Two steel channels clamp the top yoke of a transformer core from front and rear. Their cross rods sit 350 mm either side of the middle, so between them the channels can bow apart and loosen the yoke's centre joint. This part holds them together there; it is fitted while the yoke is still pressed.

Heights are from the channels' top flanges, distances from the core's centre plane.

- M12 bolts pass through the flanges at ±128 mm. Spacers 25 mm across stand on the flanges and end at 25 mm.
- The yoke's top is at 18 mm. A 2 mm board goes under the tie, and room must stay free below it, as the clamps sink when the coils dry.
- An insulating board lies at 46 mm, over the 7.5 mm bolt heads.
- Live 10 kV switch contacts end at 56 mm above the tie's middle; keep at least 14 mm of oil.

600 a year, under oil.

The tie works in tension and bending between two bolts, in a low space under live contacts. A straight piece of S235 flat bar, 296 × 40 × 6 mm, sawn and drilled, is surely enough only if the clamps pull with no more than 1.3 kN.

It lies on the spacers with its underside at 25 mm. With the 2 mm board glued on, 25 - 2 - 18 = 5 mm stays free above the yoke for the clamps to sink.

The 6 mm thickness puts its top at 31 mm, which leaves 25 mm of oil to the contacts. The bolt heads end at 38.5 mm, 7.5 mm under the insulating board.

The holes are 13.5 mm, so the M12 bolts still enter when the pressed clamps stand slightly off their nominal distance. At a hole the section is (40 - 13.5) × 6 = 159 mm², which yields at 159 × 235 = 37 kN in a straight pull. But the flanges pull 28 mm below the bar's middle, and that bends it. The section's modulus at a hole is 26.5 × 6² / 6 = 159 mm³, so if the bar takes all the bending it starts to yield at 159 × 235 / (1 + 28) = 1.3 kN. The flanges take a share of it, which is not known. The clamps' actual pull is still to be measured. If it is over 1.3 kN, the bar must be thicker: 12 mm is good for 4.5 kN, and with longer bolts the heads end at 44.5 mm, still under the insulating board. The 40 mm width gives the 25 mm spacers a full seat.

The part in OpenSCAD (millimetres):

```openscad
// Yoke tie. Bolted across the two channels while the yoke is pressed; it keeps them on the centre joint.
// z = 0 is its underside, 25 mm above the channels' top flanges.

$fn = 96;

FLANGE_ROW = 128;
YOKE_TIE_W = 40;
YOKE_TIE_T = 6;
TIE_HOLE = 13.5;
eps = 0.01;

difference() {
    translate([-YOKE_TIE_W / 2, -FLANGE_ROW - YOKE_TIE_W / 2, 0])
        cube([YOKE_TIE_W, 2 * FLANGE_ROW + YOKE_TIE_W, YOKE_TIE_T]);
    for (y = [-FLANGE_ROW, FLANGE_ROW])
        translate([0, y, -eps])
            cylinder(d = TIE_HOLE, h = YOKE_TIE_T + 2 * eps);
}
```
